In a small engraving router the spindle's slide moves up and down on two short rods, 4,000 rods a year. Each stands between two aluminium flanges 110 mm apart. The lower flange has a seat 10 mm across and 3 mm deep, with a 4.5 mm hole through the 5 mm of metal below it. The upper flange is 7 mm thick with a 10 mm hole right through, and the rod goes in from above. On top of that lies the motor's mounting plate, which has 10 mm holes 4 mm deep in its underside and needs to be located by the rods. A ball bushing for a 10 mm shaft, 55 mm long, runs on each rod. Cutting forces put a bending moment of about 1 N m on it, in dry dust.

The rod has two jobs: to guide the slide and to place the motor plate over the screw. Induction-hardened 10 mm shafting gives the bushing its track. Its skin is too hard for a saw, so it is cut to length with an abrasive wheel and its chamfers are ground; the softer core is then drilled and tapped.

Its length of 123 mm adds up from the neighbours: 3 mm in the lower seat, 110 mm free, 7 mm through the upper flange, and 3 mm standing proud. The proud end enters the motor plate's 4 mm hole and leaves 1 mm free, so the plate rests on the flange and not on the rods.

Only the lower end is threaded, M4 and 10 mm deep. One screw from below pulls the rod into its seat, and the upper end needs no fixing because two holes hold it sideways. Chamfers of 0.5 mm ease it through flange and bushing.

At 1 N m the stress is 1,000 / 98 = 10 MPa.

The model, in CadQuery:

```python
"""Z rod."""

import cadquery as cq

PITCH = {3: 0.5, 4: 0.7, 5: 0.8, 6: 1.0}
ROD_EDGE = 0.5
Z_ROD_D, Z_ROD_SEAT, Z_ROD_TAP = 10, 3, 10
Z_ROD_PROUD = 3  # the rods' upper ends locate the motor plate
CARRIAGE_TOP = 75
CARRIAGE_BOTTOM = -50
BOTTOM_T = 8
Z_ROD_DEPTH = CARRIAGE_TOP - CARRIAGE_BOTTOM - BOTTOM_T + Z_ROD_SEAT
Z_ROD_L = Z_ROD_DEPTH + Z_ROD_PROUD


def core_depth(m, depth):
    return depth + 2 * PITCH[m]


def tapped(body, face, m, depth):
    """A blind metric thread with its deeper core hole."""
    body = body.faces(face).workplane().hole(m, depth)
    return body.faces(face).workplane().hole(m - PITCH[m], core_depth(m, depth))


d = Z_ROD_D
length = Z_ROD_L
m = 4
depth = Z_ROD_TAP

rod = (
    cq.Workplane("XY")
    .circle(d / 2)
    .extrude(length)
    .edges("%CIRCLE")
    .chamfer(ROD_EDGE)
)
rod = tapped(rod, "<Z", m, depth)

result = rod
```
